Holds a wheel bearing in its upright and carries the brake caliper above it. Datum: the wheel's axis, x up, y level; z 0 on the bearing's outer end, positive toward the wheel.

- Upright: 116 mm square, face at z −0.1, M8 screws at x ±46, y ±46, and 6 mm dowels at x 0, y ±50.
- Bearing: 74 mm outside; its outer ring must be clamped. A 50 mm hub turns inside it, and the hub's flange begins at z 15.
- Caliper: two M8 threads at x 88, y ±45. The disc's middle is at z 31 and must lie 25 mm from the caliper's mounting face.
- A 6 mm hose leaves the caliper's back at x 100, y 27 or −27, depending on the wheel.
- The rim turns at a radius of 149.
- Brake torque 250 Nm, acting at a radius of 76.
- Wet and salty. 80 a year; one shape for all wheels.

The disc's position settles the thickness: 31 − 25 = 6 mm. A flat plate of S235 does both jobs, so it is laser-cut, and only the dowels' places are machined. It is zinc-plated 8 µm thick and then painted against the salt. The dowels' places and the clamped faces are masked from the paint and keep the zinc alone: the round hole shrinks from 6.05 to 6.03 mm, and still passes over a dowel of 6.01 mm.

The middle hole is 66 mm. It covers the outer 4 mm of the bearing's ring and clears the hub by 8 mm. As the ring stands 0.1 mm proud, the four screws clamp it before the plate meets the upright.

One dowel has a reamed hole and the other a slot 8 mm long that points at the axis, so two close fits never fight. If the clamping slipped, the round hole would take 3.3 kN along the slot and 2.5 kN across it. Together that is 4.1 kN on 6 × 6 mm, or 115 MPa.

The plate widens upward to reach the caliper's screws. A window of 52 × 68 mm lets the hose through on either side, so one shape serves all wheels. It stays inside a radius of 134, clear of the rim.

The part in FreeCAD (millimetres):

```python
"""Caliper plate. Keeps the hub bearing in, and carries the caliper toward +x."""

import math
import FreeCAD as App
import Part
from FreeCAD import Vector

SIDES = (-1, 1)  # right, left
CLEAR = {3: 3.4, 4: 4.5, 5: 5.5, 6: 6.6, 8: 9, 10: 11, 12: 13}  # ISO 273 clearance holes
DOWEL = (6, 16)
DOWEL_SLIP, DOWEL_SLOT = DOWEL[0] + 0.05, 8  # of two close fits in one face, the second is a slot of this length


def contour(corners):
    """A face through corners (x, y, radius), counter-clockwise."""
    points, arcs = [Vector(x, y, 0) for x, y, radius in corners], []
    for k, (x, y, radius) in enumerate(corners):
        at = points[k]
        before, after = (at - points[k - 1]).normalize(), (points[(k + 1) % len(points)] - at).normalize()
        turn = math.atan2(before.cross(after).z, before.dot(after))
        out = Vector(before.y + after.y, -before.x - after.x, 0).normalize()
        reach = radius * abs(math.tan(turn / 2))
        middle = at - out * (math.copysign(radius, turn) * (1 / math.cos(turn / 2) - 1))
        arcs.append((at - before * reach, middle, at + after * reach))
    edges = []
    for k, (start, middle, end) in enumerate(arcs):
        edges.append(Part.LineSegment(arcs[k - 1][2], start).toShape())
        edges.append(Part.Arc(start, middle, end).toShape())
    return Part.Face(Part.Wire(edges))


def oblong(x0, y0, x1, y1, radius):
    return [(x0, y0, radius), (x1, y0, radius), (x1, y1, radius), (x0, y1, radius)]


def grid(width, height, x=0, y=0):
    return [(x + i * width / 2, y + j * height / 2) for i in SIDES for j in SIDES]


def ring(count, circle, start=0):
    return [(circle / 2 * math.cos(a), circle / 2 * math.sin(a)) for a in (math.radians(start + 360 * k / count) for k in range(count))]


def pad(face, z0, z1):
    """Extrudes a face on the XY plane from z0 to z1."""
    return face.translated(Vector(0, 0, z0)).extrude(Vector(0, 0, z1 - z0))


def pins(points, diameter, z0, z1):
    return [Part.makeCylinder(diameter / 2, z1 - z0, Vector(x, y, z0)) for x, y in points]


def dowel_slot(x, y):
    """The face of a slot on the X or Y axis. It points at the origin, so that its dowel fixes only the turn."""
    middle, radius = Vector(x, y, 0), DOWEL_SLIP / 2
    along = Vector(1, 0, 0) if abs(x) > abs(y) else Vector(0, 1, 0)
    side = Vector(-along.y, along.x, 0) * radius
    reach, tip = along * (DOWEL_SLOT / 2 - radius), along * (DOWEL_SLOT / 2)
    a, b = middle - reach - side, middle + reach - side
    c, d = middle + reach + side, middle - reach + side
    return Part.Face(Part.Wire([
        Part.LineSegment(a, b).toShape(),
        Part.Arc(b, middle + tip, c).toShape(),
        Part.LineSegment(c, d).toShape(),
        Part.Arc(d, middle - tip, a).toShape(),
    ]))


UPRIGHT_HALF = 58
UPRIGHT_BORE = 62
UPRIGHT_SCREWS, UPRIGHT_DOWELS = grid(92, 92), ring(2, 100)  # the screws lie outside the hub's flange; the dowels place the caliper plate
CALIPER_PLATE_T, CALIPER_SCREWS = 6, [(88, side * 45) for side in SIDES]
PLATE_DOWELS = [(y, x) for x, y in UPRIGHT_DOWELS]
PLATE_SLOT = dowel_slot(*PLATE_DOWELS[1])

plate = pad(contour([(-UPRIGHT_HALF, -UPRIGHT_HALF, 12), (14, -UPRIGHT_HALF, 12), (60, -97, 10), (104, -84, 70), (134, 0, 120), (104, 84, 70), (60, 97, 10), (14, UPRIGHT_HALF, 12), (-UPRIGHT_HALF, UPRIGHT_HALF, 12)]), 0, CALIPER_PLATE_T)

cuts = pins(PLATE_DOWELS[:1], DOWEL_SLIP, 0, CALIPER_PLATE_T)
cuts.append(pad(PLATE_SLOT, 0, CALIPER_PLATE_T))
cuts += pins([(0, 0)], UPRIGHT_BORE + 4, 0, CALIPER_PLATE_T)
cuts += pins(UPRIGHT_SCREWS + CALIPER_SCREWS, CLEAR[8], 0, CALIPER_PLATE_T)
cuts.append(pad(contour(oblong(56, -34, 108, 34, 10)), 0, CALIPER_PLATE_T))  # for the brake hose

result = plate.cut(cuts)
Part.show(result)
```
